Base plate of an indoor delivery robot; every unit in the base hangs from it or stands on it. 2,000 a year. Datum: x rearward from the drive axle, y from the centre line, mm.

- Shell: x -258 to 262, y ±224, corner radii 115 front, 108 rear.
- Pass: tyres 170 × 45 at (0,±190.5), axle 40 below the plate, rising 16; dampers Ø34 at (-40,±139); battery 180 × 120 at (125,0); plugs 36 × 20 at (-125,190), 20 × 36 at (222,126); cable bushings Ø25 at (-150,0), (-16,0); dock fittings 104 wide behind x=242.
- M6: (-106±8,±139). Dowels Ø5: (-106,±139±16).
- M5: (125±50,±74), (125±68,±74).
- M4: (-80±38,±70), (-140±46,-72±35), (-45±25,±62), (72±40,±114), (-234,±30), (-202,0), (-204,±140), (218,±90), (-125±24,190), (222,126±24).
- M3: (-138±44,96±69).
- Castor brackets below: (-185,±137), (160,±145). Deck supports above: x 100–196, y ±154–183; damper lugs: x 5–50, y ±139±20.
- Loads: rear castors 350 N up at x=180; supports 680 N down at x=-10.

Most of the work here is holes, so the plate is laser cut from S355, then tapped and reamed in a jig. At 6.35 mm it gives an M6 screw a full diameter of thread. No nuts are needed on the far side, and brackets weld straight on.

The outline runs about 10 mm inside the shell. Wheel openings start 4 mm inboard of the tyre and are 170 mm long. The tyre is narrower than that where it passes the plate, so a few millimetres remain when it has risen 16. Each damper opening runs into its wheel opening. The battery has 1.5 mm all round.

The plate is narrowest beside the battery, from x=34 to 85, where 205 mm of width is left, or 195 between the screw holes at x=75. The castors bend it there with 350 × 0.105 = 37 N m, and the supports' load, 85 mm ahead, adds 680 × 0.085 = 58 N m. Over a section modulus of 1,310 mm³ that is 72 MPa, low for this steel. Cut-out corners have 3 mm radii.

The model, in FreeCAD:

```python
"""Chassis plate."""

import math

import FreeCAD as App
import Part
from FreeCAD import Vector

SIDES = (-1, 1)


def corners(x, y, at=(0, 0)):
    return [(at[0] + a * x, at[1] + b * y) for b in SIDES for a in SIDES]


PLATE = 6.35
NOSE_BOW, SIDE_BOW = 1500, 5000
CHASSIS = (-248, 252, 214, 104, 98)
HARNESS_HOLE, BATTERY_LEAD_HOLE, HARNESS_D = (-150, 0), (-16, 0), 25
AXLE = (0, 85)
PIVOT = (-106, 97)
WHEEL_Y = 190.5
TYRE_D = 170
TYRE_W = 45
ARM_Y = 139
FORK_SCREW_XS = (-8, 8)
DOWEL_D = 5
DOWEL_Y = 16
BATTERY = (180, 120, 158)
BATTERY_AT = (125, 0, 44)
STRAP_XS = (-50, 50)
CRADLE_XS = (-68, 68)
STRAP_SCREW_Y = 74
DRIVER_AT = (-80, 0)
DRIVER_HOLES = corners(38, 70)
COMPUTER_AT = (-140, -72)
COMPUTER_HOLES = corners(46, 35)
POWER_AT = (-138, 96)
POWER_HOLES = corners(44, 69)
NOSE_PLUG = (-125, 190, 0)
TAIL_PLUG = (222, 126, 90)
SKIRT_PLUG = (36, 20)
PLUG_SCREW = 24
SPEAKER_AT, SPEAKER_EAR = (72, 114), 40
LIDAR_X = -45
LIDAR_FEET = corners(25, 62)
NOSE_SCREWS = [(-234, side * 30) for side in SIDES]
SKIRT_SCREWS = [(-202, 0), (-204, -140), (-204, 140), (218, -90), (218, 90)]
DOCK_PANEL = (104, 96)


def toward(start, through, length):
    return start + (through - start).normalize() * length


def plan(outline):
    """A bowed nose and sides, a straight tail and round corners."""
    nose, tail, half, r_front, r_rear = outline
    nose_centre = Vector(nose + NOSE_BOW, 0, 0)
    side_centre = Vector(0, half - SIDE_BOW, 0)

    # centre of the front corner, tangent to the nose and side arcs
    span = side_centre - nose_centre
    d = span.Length
    along = ((NOSE_BOW - r_front) ** 2 - (SIDE_BOW - r_front) ** 2 + d ** 2) / (2 * d)
    across = math.sqrt((NOSE_BOW - r_front) ** 2 - along ** 2)
    u = span * (1 / d)
    front = nose_centre + u * along + Vector(u.y, -u.x, 0) * across

    # centre of the rear corner, tangent to the side arc and the tail
    rear_x = tail - r_rear
    rear = Vector(rear_x, side_centre.y + math.sqrt((SIDE_BOW - r_rear) ** 2 - rear_x ** 2), 0)

    p1 = toward(nose_centre, front, NOSE_BOW)
    p2 = toward(side_centre, front, SIDE_BOW)
    p3 = toward(side_centre, rear, SIDE_BOW)
    p4 = Vector(tail, rear.y, 0)
    flank = [
        Part.Arc(p1, toward(front, (p1 + p2) * 0.5, r_front), p2).toShape(),
        Part.Arc(p2, Vector(0, half, 0), p3).toShape(),
        Part.Arc(p3, toward(rear, (p3 + p4) * 0.5, r_rear), p4).toShape(),
    ]
    other_flank = [e.mirror(Vector(0, 0, 0), Vector(0, 1, 0)) for e in reversed(flank)]
    nose_arc = Part.Arc(Vector(p1.x, -p1.y, 0), Vector(nose, 0, 0), p1).toShape()
    tail_line = Part.LineSegment(p4, Vector(p4.x, -p4.y, 0)).toShape()
    return Part.Face(Part.Wire([nose_arc] + flank + [tail_line] + other_flank))


def shifted(at, points):
    return [(at[0] + x, at[1] + y) for x, y in points]


def block(x, y, length, width):
    return Part.makeBox(length, width, PLATE, Vector(x - length / 2, y - width / 2, 0))


def hole(x, y, d):
    return Part.makeCylinder(d / 2, PLATE, Vector(x, y, 0))


FORK_SCREWS = [(PIVOT[0] + x, side * ARM_Y) for side in SIDES for x in FORK_SCREW_XS]
STRAP_SCREWS = [(BATTERY_AT[0] + x, side * STRAP_SCREW_Y) for x in STRAP_XS for side in SIDES]
CRADLE_SCREWS = [(BATTERY_AT[0] + x, side * STRAP_SCREW_Y) for x in CRADLE_XS for side in SIDES]
SPEAKER_SCREWS = [(SPEAKER_AT[0] + way * SPEAKER_EAR, side * SPEAKER_AT[1]) for side in SIDES for way in SIDES]
FORK_DOWELS = [(PIVOT[0], side * ARM_Y + way * DOWEL_Y) for side in SIDES for way in SIDES]
SKIRT_PLUGS = [App.Placement(Vector(x, y, 0), App.Rotation(Vector(0, 0, 1), turn)) for x, y, turn in (NOSE_PLUG, TAIL_PLUG)]
PLUG_SCREWS = [tuple(place.multVec(Vector(way * PLUG_SCREW, 0, 0)))[:2] for place in SKIRT_PLUGS for way in SIDES]
CHASSIS_TAPS = {6: FORK_SCREWS, 5: STRAP_SCREWS + CRADLE_SCREWS, 3: shifted(POWER_AT, POWER_HOLES),
                4: SKIRT_SCREWS + NOSE_SCREWS + SPEAKER_SCREWS + PLUG_SCREWS + shifted(DRIVER_AT, DRIVER_HOLES) + shifted(COMPUTER_AT, COMPUTER_HOLES) + shifted((LIDAR_X, 0), LIDAR_FEET)}
tapped = True

plate = plan(CHASSIS).extrude(Vector(0, 0, PLATE))

blocks = []
for side in SIDES:
    blocks.append(block(AXLE[0], side * (WHEEL_Y - TYRE_W / 2 - 4 + 40), TYRE_D, 80))  # wheel
    blocks.append(block(-44, side * (ARM_Y + 9), 58, 62))  # damper
blocks.append(block(BATTERY_AT[0], BATTERY_AT[1], BATTERY[0] + 3, BATTERY[1] + 3))
blocks.append(block(CHASSIS[1], 0, 24, DOCK_PANEL[0] + 6))  # behind the dock panel
for place in SKIRT_PLUGS:
    blocks.append(block(0, 0, SKIRT_PLUG[0] + 1, SKIRT_PLUG[1] + 1).transformed(place.toMatrix()))
cuts = blocks[0].multiFuse(blocks[1:]).removeSplitter()
cuts = cuts.makeFillet(3, [e for e in cuts.Edges if e.BoundBox.ZLength > PLATE / 2])
plate = plate.cut(cuts)

holes = [hole(x, y, HARNESS_D) for x, y in (HARNESS_HOLE, BATTERY_LEAD_HOLE)]
for d, places in (*CHASSIS_TAPS.items(), (DOWEL_D, FORK_DOWELS)) if tapped else ():
    holes += [hole(x, y, d) for x, y in places]

result = plate.cut(holes)
Part.show(result)
```
